- Brings the light of three status lamps to the top of an electronics housing, so that each can be told apart.
- Datum: the roof's outer face, at the centre of the middle window. Depths run down from it.
- Windows: three round-ended slots, 4.5 × 1.6 mm, side by side at 3.5 mm pitch, through a roof 1.6 mm thick. The part should fill them flush.
- Lamps: one below each window, shining up from the top edge of an upright board at depth 6.5. The part must not touch them.
- A valve body stands beside the row. Its top is at depth 3.4, and below that its wall is 1.5 mm from the row's centre line.
- Along the row, the next board edge is 7 mm from the datum.
- It is fitted from inside, before the housing goes on, and must stay in when the housing is lifted off.
- Dry cabinet, 5 to 50 °C.
- 20,000 a year.

Three separate light pipes would mean three small parts to place, so one bar under the roof joins them. It is 1.1 mm thick and ends 0.7 mm above the valve body. Below it the legs stand 1.9 mm apart in air, which limits how much light strays to the next window.

Each leg is 1.6 × 2.4 mm. The 2.4 mm leaves 0.3 mm to the valve's wall, where a leg as long as the 4.5 mm window would collide. The legs end at depth 6.0, close to the lamps but 0.5 mm above the board's edge.

The upper fingers are 1.6 mm high and end flush with the roof. Small ribs at their ends measure 4.7 mm over a 4.5 mm window, and the press fit holds the part without glue or clips. The bar is wider than the windows and stops it at the right height.

The fingers themselves are 4.4 × 1.5 mm, which leaves 0.05 mm a side, so only the ribs bite. At 4.52 × 1.62 mm, 0.02 mm larger than the windows both ways, they would bind all round and leave the ribs no room to crush.

Polycarbonate is clear and takes the squeeze at the ribs, where brittle acrylic could crack. It is injection moulded in polished steel, because a rough surface would scatter the light.

The model, in CadQuery:

```python
"""Light guide. Three fingers from the lamps to the hood's top, on a bar whose upper face is z = 0."""

import cadquery as cq

HEIGHT = 92
DRAFT = 0.5
HOOD_ROOF = 1.6
PRESS = 0.2
LIGHT_PITCH = 3.5
LIGHT = (4.5, 1.6)
BOARD_Z = (38.6, 85.5)

bar = cq.Sketch().rect(3 * LIGHT_PITCH, LIGHT[0] + 0.4).vertices().fillet(0.5)
finger = cq.Sketch().rect(LIGHT[1], 2.4).vertices().fillet(0.3)

guide = cq.Workplane("XY").placeSketch(bar).extrude(-1.1, taper=DRAFT)
guide = guide.union(
    cq.Workplane("XY")
    .rarray(LIGHT_PITCH, 1, 3, 1)
    .slot2D(LIGHT[0] - 0.1, LIGHT[1] - 0.1, 90)  # 0.05 clear of the window all round
    .extrude(HOOD_ROOF)
)
guide = guide.union(  # crush ribs
    cq.Workplane("XY")
    .rarray(LIGHT_PITCH, LIGHT[0] + PRESS - 0.6, 3, 2)
    .circle(0.3)
    .extrude(1)
)
for k in (-1, 0, 1):
    guide = guide.union(
        cq.Workplane("XY", origin=(k * LIGHT_PITCH, 0, -1.1))
        .placeSketch(finger)
        .extrude(BOARD_Z[1] + 0.5 - HEIGHT + HOOD_ROOF + 1.1, taper=1)
    )

result = guide
```
